A panel switch sits in a round hole and must not turn in it. Two M3 x 15 jack screws with pointed tips press on the panel's back, and this part carries one of them. 40,000 a year.

Datum: the axis of its fixing screw, on the floor of its recess; y away from the switch's centre, z toward the panel.

- Recess: 6.5 wide, inner end at y = -3.9, open outward. The floor supports the part to about y = 4.
- Fixing screw: 2.5 mm thread, head 4.75 across.
- The jack screw's point meets the panel at y = 6.2, z = 6.0. Its head, 5.6 across, faces the rear.
- The switch's body reaches y = 7.5 from z = -20.5 backward. A screwdriver has to pass it.

The installer tightens the jack screw to 0.15 N m. Dry, inside a control box.

A screw parallel to the axis would point the screwdriver into the switch's body. So the outer end is bent up by 15 degrees, and the screw leans outward toward its head. Where the body begins, the screwdriver's line is at about y = 13, well clear of 7.5.

The jack screw's head never seats, so only its thread and point rub. At a friction of 0.15 the torque works against 0.08 mm for the pitch, 0.23 for the thread and 0.02 for the point, so at 0.15 N m the screw presses with about 150 / 0.33 = 450 N. Its axis passes 4.5 from the start of the bend, where the section is 6.2 x 2: 450 x 4.5 / 4.13 = 490 MPa. Soft steel would bend, so I use C45, stamped and bent soft, then hardened to 34 HRC and zinc plated. That yields at about 900 MPa. Strip of 1.5 mm would see 450 x 4.5 / 2.33 = 870 MPa, with next to nothing in hand, and a greased screw would bend it. At a friction of 0.1 the screw presses with about 600 N, which the 2 mm strip takes at 650 MPa.

The strip holds four turns of thread by itself, which is ample for 450 N. A collar, 4.5 across and 1.2 high, would make it over six turns, but it can't be drawn: round a 2.5 tapping hole it takes 13 mm3 of metal, and the hole gives up only 10. So the ear is plain. The ear widens to 6.8 round the thread. The foot has a 2.7 hole, and its 6.2 width fits the recess with 0.15 a side, which stops it from swivelling.

The model, in build123d:

```python
"""Bracket."""

from build123d import *

M3 = 3
BRACKET_W, BRACKET_T, BRACKET_FOOT, KNEE, KNEE_R = 6.2, 2, 3.2, 2.9, 2.3  # 1.5 strip would bend under the jack screw
EAR_TILT, EAR_HOLE, EAR_W, EAR_L, EAR_R = 15, 3.6, 6.8, 7.2, 2.4
FOOT_HOLE = 2.7
EAR_SIDE = [(BRACKET_W / 2, 1, 0), (EAR_W / 2, 1.6, 0), (EAR_W / 2, EAR_L, EAR_R)]
EAR_BLANK = EAR_SIDE + [(-x, y, r) for x, y, r in EAR_SIDE[::-1]]
EAR = Pos(0, KNEE, BRACKET_T + KNEE_R) * Rot(EAR_TILT, 0, 0) * Pos(0, 0, -BRACKET_T - KNEE_R)  # back of a bracket's ear


def outline(corners, mode=Mode.ADD):
    """Sketches a polygon with rounded corners."""
    with BuildLine(mode=Mode.PRIVATE) as line:
        FilletPolyline(*[c[:2] for c in corners], radius=[c[2] for c in corners], close=True)
    make_face(line.edges(), mode=mode)


half = BRACKET_W / 2
with BuildPart() as bracket:
    with BuildSketch():
        outline([(half, KNEE, 0), (-half, KNEE, 0), (-half, -BRACKET_FOOT, 0.5), (half, -BRACKET_FOOT, 0.5)])
        Circle(FOOT_HOLE / 2, mode=Mode.SUBTRACT)
    extrude(amount=BRACKET_T)
    revolve(bracket.faces().sort_by(Axis.Y)[-1], Axis((0, KNEE, BRACKET_T + KNEE_R), (1, 0, 0)), EAR_TILT)
    with BuildSketch(EAR):
        outline([(half, 0, 0), *EAR_BLANK, (-half, 0, 0)])
    extrude(amount=BRACKET_T)
    with Locations(EAR * Pos(0, EAR_HOLE)):
        Hole(M3 / 2)

result = bracket.part
```
